This upright wall joins a pallet stacker's mast to its drive chassis. 300 a year. Positions are (x from centreline, height above floor) in mm.

- Behind it: mast channels, outer faces at x ±236.5; legs at ±200, heights 20 to 71.
- Ahead: chassis plate, heights 280 to 305. Deck underside: 832.
- Side covers, inner faces at ±343: M6 screws 36 ahead of the wall's back, heights 75, 258, 327, 560, 790.
- Chain anchors pull up 10.6 kN at height 600, 17 behind the back.
- Tiller, M8: (±64, 708), (±28, 772). Pump, M10: (-300, 550), (-255, 550).
- Panel, M6: (-188, 338), (315, 335), (-188, 800), (315, 770), (12, 630). Cylinder U-bolt, M6: (±34.75, 520).
- Hose fitting: 44 at (0, 73). Cable grommet: 32 at (-74, 765); cable clip, M4: (-60, 670).
- Height encoder: 24 at (114, 180), M5 at (99, 202), (129, 202). M12 x 1 switch: (183, 234).
- Hands reach its edges.

The wall has to meet welded frame parts behind it and screwed covers at its sides, so one folded plate does both. I use 6.35 mm S355, laser-cut and bent twice into a shallow U, 686 wide outside and 50 deep. The side flanges put their outer faces exactly on the covers' inner faces. They also stiffen the wall's upright edges.

It runs from 20 to 832 above the floor. That gives welds to the legs at the bottom and the mast over most of its height, and ends under the deck. The chain pull enters through parts welded across the back, so it goes into the plate as shear close to its plane.

At 6.35 thick, the plate takes M6 threads a full diameter deep for the covers and the panel. Tiller, pump, encoder and U-bolt get clearance holes, as their threads are elsewhere. All holes in the flat are cut in one setting, which holds their positions to each other. The inside bend radius is 14.5. Outline edges are broken by 0.3 for hands.

CAD program (OpenSCAD, mm):

```openscad
// Bulkhead. x is from the centreline and z from the floor; the wall's back lies at y = 420, and ahead is toward smaller y.

$fn = 96;
eps = 0.01;

T3 = 3.04;
T6 = 6.35;
T25 = 25.4;
CLEAR_5 = 5.5;
CLEAR_8 = 9;
CLEAR_10 = 11;
EDGE_BREAK = 0.3;  // on cut pieces that a hand meets and that are too large for the tumbler

// A point and its mirror image.
function pair(u, v) = [[-u, v], [u, v]];

WIDTH = 775;
FORK_TOP = 84;
LEG_Z = 20;
BODY_HALF = 343;
MAST_Y = 420;
FLANGE_Y = 370;
BULKHEAD_BEND = 14.5;
FLOOR_Z = 305;
UNDER_Z = FLOOR_Z - T25;
DECK_Z = 835;
DECK_UNDER = DECK_Z - T3;
TAB_HOLE = 22;
SIDE_SCREW_Y = 384;
COVER_SCREWS = [[SIDE_SCREW_Y, FLOOR_Z + TAB_HOLE], [SIDE_SCREW_Y, 560], [SIDE_SCREW_Y, 790]];
SKIRT_SCREWS = [[SIDE_SCREW_Y, UNDER_Z - TAB_HOLE], [SIDE_SCREW_Y, 75]];
LOOP_X = -74;
LOOP_FIXED_Z = 670;
GROMMET_AT = [LOOP_X, 765];
ENCODER_AT = [114, 180];
ENCODER_HOLES = pair(15, 22);
LOW_LIFT = 150;
CHEEK_X = 175;
CHEEK_T = 15.875;
LOW_SWITCH_AT = [CHEEK_X + CHEEK_T / 2, FORK_TOP + LOW_LIFT];
SEAT_T = 31.75;
SEAT_TOP = LEG_Z + SEAT_T;
BARREL_D = 63.5;
PORT_Z = 21;
HOOP_Z = 520;
HOOP_R = BARREL_D / 2 + 3;
BRIDGE_BOLTS = concat(pair(64, 708), pair(28, 772));
PACK_AT = [-270, 325, 520];
PACK_HOLES = [[-30, 30], [15, 30]];
CLIP_EAR = 14;
PANEL_SCREWS = [[-188, 338], [315, 335], [-188, 800], [315, 770], [12, 630]];

// The area inside a line that runs at a depth below the sheet's outer face.
module within(depth, front = FLANGE_Y) {
    r = BULKHEAD_BEND + T6;
    hull() {
        for (side = [-1, 1])
            translate([side * (BODY_HALF - r), MAST_Y - r])
                circle(r - depth);
        translate([-(BODY_HALF - depth), front])
            square([2 * (BODY_HALF - depth), MAST_Y - r - front]);
    }
}

module slab(z, h) {
    translate([0, 0, z])
        linear_extrude(h)
            children();
}

// Widens the hollow at the sheet's lower rim, which lies at z = 0.
module inner_break() {
    hull() {
        slab(-EDGE_BREAK - eps, eps) within(T6 - 2 * EDGE_BREAK, FLANGE_Y - 1);
        slab(EDGE_BREAK - eps, eps) within(T6, FLANGE_Y - 1);
    }
}

// The bent sheet, with both rims of its outline broken.
module sheet() {
    height = DECK_UNDER - LEG_Z;
    difference() {
        hull() {
            slab(LEG_Z, height) within(EDGE_BREAK);
            slab(LEG_Z + EDGE_BREAK, height - 2 * EDGE_BREAK) within(0);
        }
        slab(LEG_Z - 1, height + 2) within(T6, FLANGE_Y - 1);
        translate([0, 0, LEG_Z]) inner_break();
        translate([0, 0, DECK_UNDER]) mirror([0, 0, 1]) inner_break();

        // front edges of the flanges
        for (x = [BODY_HALF, BODY_HALF - T6], side = [-1, 1])
            translate([side * x, FLANGE_Y, LEG_Z - 1])
                cylinder(r = EDGE_BREAK, h = height + 2, $fn = 4);
    }
}

// Holes through the wall, at [x, z].
module wall_holes(d, at) {
    for (p = at)
        translate([p.x, MAST_Y + 1, p.y])
            rotate([90, 0, 0])
                cylinder(d = d, h = T6 + 2);
}

// Holes through both flanges, at [y, z].
module side_holes(d, at) {
    for (p = at)
        translate([0, p.x, p.y])
            rotate([0, 90, 0])
                cylinder(d = d, h = WIDTH, center = true);
}

difference() {
    sheet();
    wall_holes(44, [[0, SEAT_TOP + PORT_Z]]);
    wall_holes(32, [GROMMET_AT]);
    wall_holes(4, [[LOOP_X + CLIP_EAR, LOOP_FIXED_Z]]);
    wall_holes(24, [ENCODER_AT]);
    wall_holes(12, [LOW_SWITCH_AT]);
    wall_holes(CLEAR_5, [for (p = ENCODER_HOLES) ENCODER_AT + p]);
    wall_holes(7, pair(HOOP_R, HOOP_Z));
    wall_holes(CLEAR_10, [for (p = PACK_HOLES) [PACK_AT.x, PACK_AT.z] + p]);
    wall_holes(CLEAR_8, BRIDGE_BOLTS);
    wall_holes(6, PANEL_SCREWS);
    side_holes(6, concat(COVER_SCREWS, SKIRT_SCREWS));
}
```
